Each clamp ring on a pipe press is closed by bolts that swing out of the way. I need the pivot at the foot of such a bolt.

Datum is the pivot pin's axis. The pin is 21.5 mm in diameter and crosses between two cheeks that are 120 mm apart inside. A deck plate lies 25 mm below the axis. The bolt is a plain 30 mm steel shank, square to the pin and midway between the cheeks. It should stay midway without help from the crew.

Tightening the nut pulls the bolt with 35 kN. Released, the bolt swings through 90 degrees. This happens at every joint, in sand and rain, without grease. The order is for 240 a year.

A sleeve that nearly fills the space between the cheeks keeps the bolt in the middle by itself. It is 118 mm long, 1 mm short at each end, with a 22 mm bore that leaves the pin 0.5 mm of play for sand. The outside is 45 mm, so it turns 2.5 mm clear of the deck.

The shank sits in a flat-bottomed seat, 30.4 mm wide, milled to 16 mm from the pin's axis. This locates it square for welding and leaves 5 mm of steel over the bore.

The worst case is a sleeve that touches the pin only at its ends: 35 kN × 118 / 4 = 1.03 kNm. With the seat cut away, the section modulus is about 6700 mm³, so the stress is 155 MPa. S355 carries that and welds well. The sleeve is turned, milled, welded to the shank and then blackened, as paint would clog the bore.

The model, in CadQuery:

```python
"""Bolt eye."""

import cadquery as cq

PLATE = 10
SEAT_PLAY = 0.4  # round pieces in their seats, before welding or screwing
RING_W = 140
SPAN = RING_W - 2 * PLATE  # between the cheeks
PIVOT_D = 22
BOLT_D = 30
BOLT_EYE_D, BOLT_SEAT = 45, 16  # sleeve at the foot of the stud

BOLT_EYE_L = SPAN - 2

seat = (
    cq.Workplane("YZ", origin=(BOLT_SEAT, 0, BOLT_EYE_L / 2))
    .circle((BOLT_D + SEAT_PLAY) / 2)
    .extrude(BOLT_D)
)

eye = (
    cq.Workplane("XY")
    .circle(BOLT_EYE_D / 2)
    .circle(PIVOT_D / 2)
    .extrude(BOLT_EYE_L)
    .cut(seat)
)

result = eye
```
